- The shell of a belt conveyor's end drum.
- Belt: 370 mm wide, 2 mm thick, polyurethane on fabric. It must stay centred by itself, as nothing guides its edges.
- Datum: the drum's axis. The bed next to the drum carries the belt's inner face 44.4 mm above it.
- The frame's side plates are 400 mm apart inside.
- A 30 mm shaft carries the shell through a disc near each end; the discs are cut to suit its bore.
- The belt's two runs pull up to 2.4 kN together, spread over the width.
- Washed every day, so no water may get inside.
- 30 needed each year.

The bed's height asks for a drum close to 88.8 mm, and 88.9 mm is a stock tube size, so the shell is sawn from 304 tube with a 3 mm wall. At 376 mm it is 6 mm wider than the belt and leaves 12 mm to each side plate.

A belt climbs toward the larger diameter, so the drum is crowned. The last 90 mm at each end taper by 0.4 mm in radius on the lathe, and the middle 196 mm stays at stock size. Only the ends are cut, and 2.6 mm of wall is left there.

Between discs about 362 mm apart, 2.4 kN bends the shell by 2,400 × 362 / 8 = 109 Nm, or 6.5 MPa. The wall is therefore set by welding and turning, not by load. Sealed welds round the discs, just inside the ends, keep water out.

The model, in build123d:

```python
"""Drum tube."""

from build123d import *

DRUM_D = 88.9
DRUM_L = 376
DRUM_WALL = 3
CROWN = 0.4
CROWN_L = 90


def half_section(points):
    """The half section of a round piece about z, from (radius, z) corners."""
    with BuildSketch(Plane.XZ) as section:
        with BuildLine():
            Polyline(*points, close=True)
        make_face()
    return section.sketch


DRUM_END = [(DRUM_D / 2 - CROWN, DRUM_L / 2), (DRUM_D / 2, DRUM_L / 2 - CROWN_L)]

bore = DRUM_D / 2 - DRUM_WALL
with BuildPart() as part:
    revolve(half_section([(bore, DRUM_L / 2), *DRUM_END, *[(r, -z) for r, z in DRUM_END[::-1]], (bore, -DRUM_L / 2)]), Axis.Z)

result = part.part
```
